- One of three toggle links that turn a push rod's stroke into the grip of a finger.
- It joins two parallel 4 mm pins, 15 mm apart. Each pin sits in a fork 4.2 mm wide, whose floor is at least 5 mm from the pin's centre.
- Each eye takes a bought lined bush: 4 mm bore, 5.5 mm outside, 4 mm long.
- Load: up to 840 N along the link, mostly pushing, but pulling if a finger sticks.
- It swings about 40° at each stroke.
- Grease, with splashes of drink getting in.
- 1,500 a year, from a shop without casting or stamping tools.

A flat link with round ends can be laser cut from sheet without any tooling. The cut edge is too rough for a bush, so the eyes are reamed afterwards. The faces are ground, because 4 mm of thickness leaves only 0.1 mm a side in the fork.

The width is 8 mm. The ends then have a 4 mm radius and clear the fork's floor by at least 1 mm. Beside each 5.5 mm eye remain two walls of 1.25 mm, together (8 − 5.5) × 4 = 10 mm². At 840 N that is 84 MPa, modest for 42CrMo4 even if a stuck finger puts the link in tension.

A 0.3 mm lead-in on one face starts each bush. After tumbling, a thin nickel plate keeps rust off.

CAD program (CadQuery, mm):

```python
"""Link."""

import cadquery as cq

LEAD_IN = 0.3  # at the mouths of the eyes
HEEL_R = 4
LINK_L, LINK_T, LINK_BUSH_D = 15, 4, 5.5  # at the end of the cylinder's stroke the links are 17 degrees short of dead centre

link = (
    cq.Workplane("XY")
    .center(LINK_L / 2, 0)
    .slot2D(LINK_L + 2 * HEEL_R, 2 * HEEL_R)
    .extrude(LINK_T / 2, both=True)
    .faces(">Z")
    .workplane(origin=(0, 0, 0))
    .pushPoints([(0, 0), (LINK_L, 0)])
    .cskHole(LINK_BUSH_D, LINK_BUSH_D + 2 * LEAD_IN, 90)
)

result = link
```
